- Holds the sample in a manual wafer probe station: 150 mm wafers, gripped at the rim with tweezers, and chips down to 5 mm square.
- The face under the wafer is flat within 20 µm and carries up to 400 V to the wafer's back. The chuck lies open to the touch, so it may carry over 42 V only in an interlocked dark box.
- Vacuum: 6 l/min at 0.65 bar below ambient. A chip must hold without anything being switched over.
- Heights are from the carrier below. The sample face lies at 20.
- Support: three ceramic standoffs, 10 across, tops at 12, M3 threads, on radius 46 at 0°, 120° and 240°.
- Vacuum and voltage arrive on the axis through a hollow brass stem, 9.95 across, its shoulder at 10. Above that it has 4.5 mm of M5 × 0.5; its O-ring sits 3 below the shoulder. An insulator round it reaches up to 3.8.
- A hand may press 10 N on the rim.
- 60 a year; 15 to 35 °C.

Flatness comes first. The disc is turned from 6061, lapped to 10 µm and then plated with nickel and gold, which makes contact with the wafer's back. It stands on three points, so the supports can't bend it. At 145 across it leaves 2.5 mm of wafer free for tweezers.

A chip covers only the 0.8 centre hole and leaves three ring grooves open. Each groove is therefore fed by one 0.5 orifice, which leaks 0.196 mm² × 198 m/s × 0.8 = 1.9 l/min. Three take 5.6 of the 6 l/min, so chip holding has to be tested. The grooves are 1.5 wide and 0.3 deep, at diameters 40, 84 and 112.

One 3 mm passage, gun-drilled from the rim at mid-thickness, joins all four holes to the stem. Its mouth is tapped M4 for a plug. It runs at 90°, clear of the standoffs' threads.

An 18 mm boss under the middle gives the stem a socket 6 deep, enough to house its O-ring.

CAD program (CadQuery, mm):

```python
"""Chuck. It stands free on three points, so that nothing bends its lapped face. z = 0 is the disc's underside, 12 above the carrier."""

import cadquery as cq

PITCH = {2: 0.4, 2.5: 0.45, 3: 0.5, 4: 0.7, 5: 0.8, 6: 1, 8: 1.25}
STANDOFF_R = 46
STEM_D = 10
STEM_M = 5
STEM_PITCH = 0.5
STEM_THREAD = 4.5
WAFER_D = 150
CHUCK_D = WAFER_D - 5
CHUCK_T = 8
BOSS_D, BOSS_H, BOSS_SOCKET, PASSAGE_D, PLUG_L = 18, 8, 6, 3, 5  # the stem's seat under the chuck, and the passage to the grooves
CHUCK_GROOVES, GROOVE_W, GROOVE_DEPTH = (20, 42, 56), 1.5, 0.3  # under 50, 100 and 150 wafers
ORIFICE_D, CENTRE_ORIFICE_D = 0.5, 0.8
STEM_SEAT = BOSS_SOCKET - BOSS_H  # from the chuck's underside


def rod(d, z0, z1):
    return cq.Workplane("XY", origin=(0, 0, z0)).circle(d / 2).extrude(z1 - z0)


def drilled(d, depth, places):
    return places.circle(d / 2).extrude(depth)


def tapped(m, depth, places):
    """A blind thread, with its core hole three pitches deeper. A thread right through is drilled() at its major diameter."""
    return drilled(m, depth, places).union(drilled(m - PITCH[m], depth + 3 * PITCH[m], places))


PASSAGE = cq.Workplane("XZ", origin=(0, CHUCK_D / 2, CHUCK_T / 2))
STANDOFFS = cq.Workplane("XY").polarArray(STANDOFF_R, 0, 360, 3)

chuck = rod(CHUCK_D, 0, CHUCK_T).faces("|Z").edges().chamfer(0.5)
chuck = chuck.union(rod(BOSS_D, -BOSS_H, 0))

for radius in CHUCK_GROOVES:
    groove = (
        cq.Workplane("XY", origin=(0, 0, CHUCK_T))
        .circle(radius + GROOVE_W / 2)
        .circle(radius - GROOVE_W / 2)
        .extrude(-GROOVE_DEPTH)
    )
    chuck = chuck.cut(groove)

chuck = chuck.cut(rod(STEM_D, -BOSS_H, STEM_SEAT)).faces("<Z").edges().chamfer(0.5)
chuck = chuck.cut(rod(STEM_M, STEM_SEAT, STEM_SEAT + STEM_THREAD + 0.5))
chuck = chuck.cut(rod(STEM_M - STEM_PITCH, STEM_SEAT, STEM_SEAT + STEM_THREAD + 2))
chuck = chuck.cut(drilled(PASSAGE_D, (CHUCK_D + PASSAGE_D) / 2, PASSAGE))
chuck = chuck.cut(tapped(4, PLUG_L + 2, PASSAGE))

# Fine orifices feed the grooves, so that a chip on the centre hole holds while they lie open
orifices = cq.Workplane("XY", origin=(0, 0, CHUCK_T / 2)).pushPoints([(0, radius) for radius in CHUCK_GROOVES])
chuck = chuck.cut(drilled(ORIFICE_D, CHUCK_T / 2, orifices))
chuck = chuck.cut(rod(CENTRE_ORIFICE_D, CHUCK_T / 2, CHUCK_T))
chuck = chuck.cut(tapped(3, 5, STANDOFFS))

result = chuck
```
